- Carries the gearbox of a robot track's drive on a cast shelf, and lets it move 3 mm toward or away from the gear rack so that the backlash can be set.
- Datum: the gearbox's axis; the rack's pitch line is at y = -48.
- Gearbox: 110 mm pilot, 12 mm long, and four M10 × 25 screws at x, y = ±62 through a 14 mm flange.
- Shelf: M12 threads at x = -73 and 72, y = -110 and 125; a 138 mm bore round the axis. The seat runs from x = -115 to 100.
- Shelf screws: M12 × 40 cap screws, each on a hardened washer 30 mm across and 6 mm thick.
- A 12 mm grease stem rises at x = 92, y = 6 and stays put.
- A set screw pushes near x = 88 on the edge away from the rack, which should lie at y = 145.
- Braking puts 17 kN along the rack and 6 kN away from it on the pinion; the setting must hold.
- Volume: 200 a year.

Four slots, each 13.5 mm wide with 6 mm between end centres, run across the rack line and give the 3 mm of movement either way. Once set, friction alone must hold. Four M12 screws of class 12.9 at 145 Nm give about 60 kN each. Their thick washers bridge the slots; the bare 18 mm heads would crush the slots' edges. At 0.12 friction that is 29 kN, against roughly 21 kN from the braking force and its twist. Plate and shelf must be degreased before assembly: with oil between them friction can fall to 0.08, which leaves 19 kN, and the plate would slip.

The plate is 190 × 274 × 15 mm in S235. Its thickness houses the 12 mm pilot and gives the M10 screws 11 mm of thread. The outline is laser cut; pilot bore, slots and threads are then milled in one set-up, so they agree with each other.

A 13 mm radius notch keeps 7 mm clear of the grease stem, more than the movement. The edge at y = 145 is straight, for the set screw. A 1 mm chamfer leads the pilot in. The plate is tumbled and blackened, not painted, because paint would creep under the screws.

The part in CadQuery (millimetres):

```python
"""Drive plate. Slides on the shelf in its slots, to set the backlash. The bore is the gearbox's 110 H7 pilot."""

import math
import cadquery as cq

MODULE = 4
PINION_TEETH = 24
PINION_R = MODULE * PINION_TEETH / 2
DRIVE_X, DRIVE_Y = -560, 145  # the drive's bore in the shelf, from the carriage's centre
FELT_TEETH = 22
FELT_ANGLE = math.radians(4)
FELT_R = MODULE * FELT_TEETH / 2
FELT_X = DRIVE_X + (PINION_R + FELT_R) * math.cos(FELT_ANGLE)
FELT_Y = -DRIVE_Y + (PINION_R + FELT_R) * math.sin(FELT_ANGLE)
SHELF_Y = 268
SHELF_HOLE_X = (-633, -488)
SHELF_HOLE_Y = (20, 255)
PLATE_L, PLATE_T, PLATE_SLOT, PLATE_SLOT_W, PILOT_D = 190, 15, 6, 13.5, 110
GEAR_HOLE = 62
SIDES = (-1, 1)
CORNERS = [(sx, sy) for sx in SIDES for sy in SIDES]

PLATE_HOLES = [(sx * GEAR_HOLE, sy * GEAR_HOLE) for sx, sy in CORNERS]
PLATE_SLOTS = [(x - DRIVE_X, DRIVE_Y - y) for x in SHELF_HOLE_X for y in SHELF_HOLE_Y]

plate = (
    cq.Workplane("XY", origin=(0, DRIVE_Y - SHELF_Y - 6, 0))
    .box(PLATE_L, SHELF_Y + 6, PLATE_T, centered=(True, False, False))
    .edges("|Z")
    .fillet(6)
    .faces(">Z")
    .workplane(origin=(0, 0, 0))
    .hole(PILOT_D)
    .faces(">Z")
    .edges(cq.selectors.RadiusNthSelector(-1))
    .chamfer(1)
    .pushPoints([(FELT_X - DRIVE_X, FELT_Y + DRIVE_Y)])
    .hole(2 * 13)  # a notch for the lubricator's stem
    .pushPoints(PLATE_SLOTS)
    .slot2D(PLATE_SLOT + PLATE_SLOT_W, PLATE_SLOT_W, 90)
    .cutThruAll()
    .pushPoints(PLATE_HOLES)
    .hole(10)
)

result = plate
```
